Two parallel rods carry each flipper of an underwater robot from its driven coupling, and soft silicone is cast round most of their length. One end of a rod sits in a socket 14 mm deep, which will be shaped to suit it, up to 9 mm across. An M3 screw comes in from below, 7 mm from the socket's floor. The other end stops against a cross plate 65 mm from that floor, where an M4 screw reaches 8 to 12 mm into the rod. A jammed flipper loads the pair with 34 N, 179 mm beyond the socket's mouth, and the rod must not turn. Sea water gets into the socket. Forty rods a year.

Bending in the socket decides the section. The pair carries 34 × 179 = 6.1 N m, so each rod takes 3.05 N m. A hexagon 7 mm across flats has a section modulus of 41 mm³, which gives 74 MPa at the socket's mouth. At the M3 hole, halfway down, half the bending meets 17 mm³, which gives about 90 MPa. Hard-drawn copper bears that easily and stands up to sea water.

The hexagon also stops the rod from turning in its socket and in the silicone, with no pin or flat to machine. The rod is simply sawn to 65 mm from bar.

An M3 thread runs right across the flats, 7 mm from the root end. Its screw draws the rod against the socket's wall and takes up the play. The far end is tapped M4 for 14 mm, 2 mm more than the longest screw reaches, in a hole drilled 16 mm deep. A simple jig places both holes.

The model, in CadQuery:

```python
"""Root rod. Hexagon bar from z = 0 up: tapped M3 across the end that lies in the coupling, and M4 into the other."""

import math

import cadquery as cq

ROD_LENGTH, ROD_AF, ROD_BARE, ROD_THREAD = 50, 7, 1, 14
ROD_SCREW = 4
ROD_TAP_DRILL, ROD_DRILL_DEPTH = 3.3, ROD_THREAD + 2
ROD_SOCKET = 14
CROSS_SCREW_AT = ROD_SOCKET / 2
ROOT_ROD_LENGTH = ROD_SOCKET + ROD_BARE + ROD_LENGTH

cross_hole = (
    cq.Workplane("XZ", origin=(0, 0, CROSS_SCREW_AT))
    .circle(1.5)
    .extrude(ROD_AF, both=True)
)

rod = (
    cq.Workplane("XY")
    .polygon(6, ROD_AF / math.cos(math.pi / 6))
    .extrude(ROOT_ROD_LENGTH)
    .cut(cross_hole)
    .faces(">Z")
    .workplane(origin=(0, 0, ROOT_ROD_LENGTH))
    .cboreHole(ROD_TAP_DRILL, ROD_SCREW, ROD_THREAD, ROD_DRILL_DEPTH)
)

result = rod
```
